An axial fan blows toward a flat bulkhead, and the air has to leave outward through a slot 102 mm wide in front of that bulkhead. Design the body that turns it, which also steadies the fan's bearing housing.

The housing stands 160 mm out from the bulkhead on the fan's axis. It is 80 mm in diameter, with four M6 threads on a 66 mm circle in its end. A 52 mm bearing ring in that end must stay free to slide axially. The bulkhead has four 6.6 mm holes on a 500 mm circle. Threads and holes both lie at 45° to the vertical. Nozzles and vanes lie outside a radius of 279 mm. Two weld nuts, which stand 8 mm high on the bulkhead, reach in to a radius of 267 mm. A guard with a 122 mm inner radius stands 105 to 108 mm from the bulkhead.

Allow 150 N sideways at the housing's end. Air flow is 12,000 m³/h, wet with spray. Build 200 a year.

One round shell can guide the air and tie the housing's end to the bulkhead. I spin it from 1.5 mm DC01, and paint it against the spray: it widens all the way from end to rim, so it comes off a simple mandrel.

The wall leans about 22° from the axis at first, then 46° and 71°, and ends flat against the bulkhead. Radii of 120 mm blend the main bends so that the air turns gradually.

The small end is a flat disc with four 6.6 mm holes for the housing's screws. Its 54 mm centre hole clears the 52 mm bearing ring, which can slide.

The rim reaches a radius of 262 mm. That leaves 12 mm outside the centres of its four screw holes, 17 mm to the nozzles and 5 mm to the weld nuts. At the guard the shell's radius is about 114 mm, so the gap is 8 mm. The sideways load runs down a closed shell to a 500 mm bolt circle, a far wider base than the housing's own 80 mm.

The part in build123d (millimetres):

```python
"""Cone. Turns the air outward into the slot, and braces the far end of the bearing housing against the bulkhead. z = 0 is the housing's end, and the bulkhead lies at z = 160."""

import math
from build123d import *

CLEAR = {3: 3.4, 4: 4.5, 5: 5.5, 6: 6.6, 8: 9, 10: 11, 12: 13.5, 16: 16.5}  # clearance holes
B6205 = (25, 52, 15)
HOUSING_L = 160
HOUSING_PCD = 66
CONE_T, CONE_PROFILE = 1.5, [(90, 0), (128, 92), (178, 140), (236, HOUSING_L), (262, HOUSING_L)]  # radius and depth of its inside
CONE_PCD, CONE_HOLE = 500, B6205[1] + 2  # the hole is clear of the floating bearing


def ring_of(radius, count, start=0.0):
    return [polar(radius, start + 360 * k / count) for k in range(count)]


def polar(radius, degrees):
    return radius * math.cos(math.radians(degrees)), radius * math.sin(math.radians(degrees))


def spun_inside(profile, radii):
    """The inside of a spun piece, from the middle of its flat end to its rim."""
    with BuildLine() as line:
        FilletPolyline((0, 0), *profile, radius=radii)
    return line.wire()


def spun(inside, thickness):
    outside = inside.offset_2d(thickness, side=Side.RIGHT, closed=True)
    rim = Plane(inside.position_at(1), z_dir=-inside.tangent_at(1))
    with BuildPart() as part:
        with BuildSketch(Plane.XZ):
            add(Face(outside))
            split(bisect_by=Plane.YZ)
            split(bisect_by=rim)
        revolve(axis=Axis.Z)
    return part.part


def cone_inside():
    return spun_inside(CONE_PROFILE, [12, 120, 120, 20])


with BuildPart() as part:
    add(spun(cone_inside(), CONE_T))
    Hole(CONE_HOLE / 2)
    with Locations(*ring_of(HOUSING_PCD / 2, 4, 45), *[(u, v, HOUSING_L) for u, v in ring_of(CONE_PCD / 2, 4, 45)]):
        Hole(CLEAR[6] / 2, depth=5)

result = part.part
```
